A desktop teaching arm and its torso stand on this one upright, which also brings the wiring up from the base. Its lower end sits 28 mm deep and its upper end 22 mm deep in clamping sockets of 17.1 mm bore whose mouths are 44 mm apart; at 7.5 and 83 mm above the lower end, on the same side, an M3 x 8 countersunk screw seated 14 mm from the axis comes in through each socket to set the angle. Two wires of 2.2 mm and two of 0.9 mm must be fed through, a stalled shoulder loads it with 2.94 N m in bending or twist, and 200 are needed a year for indoor use.

The sockets settle the outside: 17 mm across and 28 + 44 + 22 = 94 mm long. Wires have to pass, so I saw it from tube, 6061-T6 with a 12 mm bore, and anodise it black because its middle shows.

The 2.5 mm wall gives an M3 thread five turns. I drill and tap only the near wall, in a jig so that both holes line up. A screw seated 14 mm out and 8 mm long ends 6 mm from the axis, level with the bore, so it cannot cut a wire.

The plain tube's section modulus is about 363 mm³, and 2.94 N m bends it to 8 MPa. The tapped hole raises that to roughly 10 MPa across the section and up to 30 MPa at the hole's edge, which is still little for this alloy. The clamps carry the load, and the screws only set the angle.

The model, in FreeCAD:

```python
"""Post."""

import FreeCAD as App
import Part
from FreeCAD import Vector

POST_D, POST_BORE, POST_Z = 17, 12, (12, 106)   # bore and both ends
POST_PINS, POST_PIN_D = (19.5, 95), 3           # countersunk screws that clock it, in its near wall only
PIN_TURN = 35
X = Vector(1, 0, 0)
PINNING = App.Rotation(Vector(0, 0, 1), PIN_TURN)

length = POST_Z[1] - POST_Z[0]
post = Part.makeCylinder(POST_D / 2, length)
post = post.cut(Part.makeCylinder(POST_BORE / 2, length))
for z in POST_PINS:
    start = Vector(0, 0, z - POST_Z[0])
    post = post.cut(Part.makeCylinder(POST_PIN_D / 2, POST_D, start, PINNING.multVec(X)))

result = post
Part.show(result)
```
